This piece holds both antennas at a quadcopter's tail and should survive crashes. Origin on the deck, midway between two posts; y toward the rear, z up, sizes in mm.

- Posts: 5 across, 35 high, at x ±12. The part goes on over them from above, before the top deck.
- Video antenna: 160 long and 11 g, on an SMA jack (6.35 thread; 8 hexagon, 2 thick, at its inner end). The jack's seat is at y 8.5, z 11, and its axis rises rearward at 35 degrees. It must not turn when the antenna is screwed on. Its cable comes from the front.
- Control antenna: lies across at y 35.5, z 3.6, with a 3 mm sleeve 41 long in its middle. It should come out by hand. Its 1.1 lead runs forward along the deck.

Two thousand a year.

Something that gives way in a crash and springs back suggests TPU, and at this number it can be moulded. The flat underside is the parting face, and the walls have 1 degree of draft.

Two sleeves, 19 mm high with 4.7 mm bores, stretch over the 5 mm posts and grip without screws. Between them a hood with a 2.4 mm wall slopes to meet the jack square on. Under the slope an 8.1 mm hexagonal seat keeps the jack from turning. The seat and the room below are open downward, so a plain core forms them. The jack's 6.5 mm hole lies 55 degrees off the draw, so it is punched square through the slope after moulding. The hood's front is open for the cable, and a 2.4 mm notch in its rear wall lets the thin lead out.

Four struts, 2 mm wide, carry a bar with two clips at x ±17. Their throats are 2.8 mm for the 3 mm sleeve and narrow to 2.2 mm at the mouth, so the antenna snaps in and pulls out.

The model, in CadQuery:

```python
"""Tail mount. The origin lies on the deck, 105 mm ahead of the point midway between the posts: y here is the brief's y plus 105."""

import math
import cadquery as cq

TAIL_POST = (12, 105)
POST_D = 5
SLEEVE_D, SLEEVE_BORE, SLEEVE_H, TAIL_DRAFT = 9, POST_D - 0.3, 19, 1  # the soft sleeves stretch over the posts
MAST_Y = 113.5
MAST_Z = 11
MAST_ANGLE = 35
HOOD_W, HOOD_WALL, HOOD_FRONT, HOOD_REAR = 17, 2.4, 104, 119.5
HOOD_LEAN = 3  # of the hood's two open ends, where the mould's halves shut on each other
SMA_HOLE_D = 6.5
SMA_AF = 8
SMA_HEX_H = 2
SMA_SEAT_AF = SMA_AF + 0.1  # a hexagonal seat under the hood keeps the jack from turning
NOTCH_W, NOTCH_H = 2.4, 3  # lets the receiver's coaxial lead out through the hood's rear wall
STRUTS, STRUT_W = [((12.2, 108.5), (17.8, 139)), ((7, 118), (14.9, 139))], 2
DIPOLE_Y = 140.5
DIPOLE_Z = 3.6
DIPOLE_SLEEVE_D = 3
BAR_L, BAR_W, CLIP_L, CLIP_W, CLIP_H, CLIP_THROAT, CLIP_MOUTH = 41, 4.4, 7, 6, 6.5, DIPOLE_SLEEVE_D - 0.2, 2.2


def pair(x, y):
    return [(-x, y), (x, y)]


MAST_PLANE = cq.Plane((0, MAST_Y, MAST_Z), (1, 0, 0), (0, math.cos(math.radians(MAST_ANGLE)), math.sin(math.radians(MAST_ANGLE))))
HOOD_ENDS = [cq.Plane((0, y, 0), (1, 0, 0), (0, way, math.tan(math.radians(HOOD_LEAN)))) for y, way in ((HOOD_FRONT, -1), (HOOD_REAR, 1))]


def behind(plane, offset=0):
    """A block that fills the space behind a plane."""
    return cq.Workplane(plane).workplane(offset=offset).rect(200, 200).extrude(-100)


def hood(wall):
    """The sloping seat of the SMA jack, or with wall the room under it, which is open to the front."""
    front, rear = HOOD_FRONT, HOOD_REAR - wall
    block = (
        cq.Workplane("XY")
        .center(0, (front + rear) / 2)
        .rect(HOOD_W - 2 * wall, rear - front)
        .extrude(SLEEVE_H - 1 + wall, taper=TAIL_DRAFT)
        .intersect(behind(MAST_PLANE, -wall))
    )
    for plane in HOOD_ENDS:
        block = block.intersect(behind(plane))
    return block


def hood_room():
    """The room under the hood, with the seat of the jack's hexagon and the notch for the coaxial lead. Both are open downward, the way the core draws."""
    half, corner = SMA_SEAT_AF / 2, SMA_SEAT_AF / math.sqrt(3)
    seat = (
        cq.Workplane(MAST_PLANE)
        .workplane(offset=-HOOD_WALL)
        .polyline([(0, -corner), (half, -corner / 2), (half, 2 * SMA_AF), (-half, 2 * SMA_AF), (-half, -corner / 2)])
        .close()
        .extrude(-SMA_HEX_H)
        .intersect(hood(HOOD_WALL))
    )
    notch = (
        cq.Workplane("XZ", origin=(0, HOOD_REAR + 1, 0))
        .slot2D(2 * NOTCH_H, NOTCH_W, 90)
        .extrude(2 * HOOD_WALL + 1)
    )
    return hood(HOOD_WALL).intersect(behind(MAST_PLANE, -HOOD_WALL - SMA_HEX_H)).union(seat).union(notch)


mount = hood(0).union(
    cq.Workplane("XY").pushPoints(pair(*TAIL_POST)).circle(SLEEVE_D / 2).extrude(SLEEVE_H, taper=TAIL_DRAFT)
)
for side in (-1, 1):
    for (x0, y0), (x1, y1) in STRUTS:
        corners = [(side * x + way * STRUT_W / 2, y) for x, y, way in ((x0, y0, -1), (x0, y0, 1), (x1, y1, 1), (x1, y1, -1))]
        mount = mount.union(cq.Workplane("XY").polyline(corners).close().extrude(CLIP_H - 1.5, taper=TAIL_DRAFT))

bar = (
    cq.Workplane("XY")
    .center(0, DIPOLE_Y)
    .rect(BAR_L - CLIP_L, BAR_W)
    .extrude(DIPOLE_Z - DIPOLE_SLEEVE_D / 2, taper=TAIL_DRAFT)
)
clips = (
    cq.Workplane("XY")
    .pushPoints(pair((BAR_L - CLIP_L) / 2, DIPOLE_Y))
    .rect(CLIP_L, CLIP_W)
    .extrude(CLIP_H, taper=TAIL_DRAFT)
)
mount = mount.union(bar).union(clips)

# the clips' throat, with its lead-in
dipole = cq.Workplane("YZ", origin=(0, DIPOLE_Y, DIPOLE_Z))
throat = dipole.circle(CLIP_THROAT / 2).extrude(BAR_L, both=True)
lead_in = (
    dipole.polyline([
        (-CLIP_MOUTH / 2, 0),
        (CLIP_MOUTH / 2, 0),
        (CLIP_MOUTH / 2, 1.6),
        (CLIP_MOUTH / 2 + 0.6, 3),
        (-CLIP_MOUTH / 2 - 0.6, 3),
        (-CLIP_MOUTH / 2, 1.6),
    ])
    .close()
    .extrude(BAR_L, both=True)
)
mount = mount.cut(throat.union(lead_in))

mount = mount.cut(hood_room())
mount = mount.cut(cq.Workplane(MAST_PLANE).cylinder(2 * HOOD_WALL + 1, SMA_HOLE_D / 2))
mount = mount.cut(cq.Workplane("XY").pushPoints(pair(*TAIL_POST)).circle(SLEEVE_BORE / 2).extrude(SLEEVE_H))

result = mount
```
